The locker's rear needs closing and squaring, and it is also where the cabinet is held to the building. Take as datum the point on the panel's outer face that is midway across and 250 above its lower edge, x across, y up, in mm.

The panel lies behind the side walls' 30 wide rear flanges and the floor's rear flange, and inside the roof's rear flange. It has room from x −297.5 to 297.5 and from y −250 to 248. M5 screws in 5.8 holes: x 0 and ±284.5 at y ±235, and x ±284.5 at y ±100.

Two 6 mm wall screws are driven from inside, through a doorway that spans x ±254 and y ±220. The shelf's top can be as high as y 78. Screw heads on the rear stand up to 4.25 out from the panel. A load on the open door tips the cabinet forward with 112 N·m about its lower front edge. 1,000 a year, damp room.

A flat sheet of 1 mm galvanised steel, 595 x 498 mm, is stiff in its own plane and keeps the rear square once its ten screws are tight. Neighbours supply all the flanges, so it needs no folds.

The wall screws want to be high, because the pull falls with height. I put them at x ±234.5 and y 185, inside the doorway's outline and above the shelf. That is 435 mm above the base, so each pulls 112,000 / 435 / 2 ≈ 130 N if they share it evenly.

If the sheet were flat there, tightening a screw would dish it toward the wall. Each hole therefore sits in a round pad, 25 mm across its flat and pressed 4 mm out, nearly level with the highest screw heads. The holes are 6.6 mm.

Pads and holes are punched on a turret, where an emboss of four thicknesses is about the limit.

CAD program (FreeCAD, mm):

```python
"""Back."""

import FreeCAD as App
import Part
from FreeCAD import Vector

T = 1  # panels
PLAN, PLAY = 600, 3  # the locker below, and its play between the stacking corners
POCKET = (PLAN + PLAY) / 2
DIMPLE_H = 2
HALF = POCKET - DIMPLE_H
HEIGHT = 500
HANDS = -1, 1
FLANGE = 30  # rim of the top, sill, posts and rear flanges
WALL_TOP = HEIGHT / 2 - 2 * T  # under the bends of the top
BACK_W = 2 * (HALF - 2 * T)
HOLE = 5.8
SCREW_X, SCREW_Z = HALF - FLANGE / 2, (HEIGHT - FLANGE) / 2
BRACE_PITCH = 50
INNER_X, POST_Z = SCREW_X - BRACE_PITCH, SCREW_Z - BRACE_PITCH
BACK_Z = 100  # clear of the shelf in either row
BACK_XS = (-SCREW_X, 0, SCREW_X)
BACK_HOLES = [(x, z) for x in BACK_XS for z in (-SCREW_Z, SCREW_Z)]
BACK_HOLES += [(h * SCREW_X, z) for h in HANDS for z in (-BACK_Z, BACK_Z)]
PAD_D, PAD_H, PAD_HOLE = 25, 4, 6.6
PADS = [(h * INNER_X, POST_Z) for h in HANDS]


def emboss(points, d, h):
    """Round forms with a flat top and walls at 45 degrees."""
    return Part.makeCompound([Part.makeCone(d / 2 + h, d / 2, h, Vector(x, y, 0)) for x, y in points])


# A sheet behind the flanges of sides and floor and inside that of the top, with two wall pads
pads = emboss(PADS, PAD_D, PAD_H)
back = Part.makeBox(BACK_W, HEIGHT / 2 + WALL_TOP, T, Vector(-BACK_W / 2, -HEIGHT / 2, -T))
back = back.cut([Part.makeCylinder(HOLE / 2, T, Vector(x, y, -T)) for x, y in BACK_HOLES])
back = back.fuse(pads).cut(pads.translated(Vector(0, 0, -T)))
back = back.cut([Part.makeCylinder(PAD_HOLE / 2, PAD_H, Vector(x, y, 0)) for x, y in PADS])

result = back.removeSplitter()
Part.show(result)
```
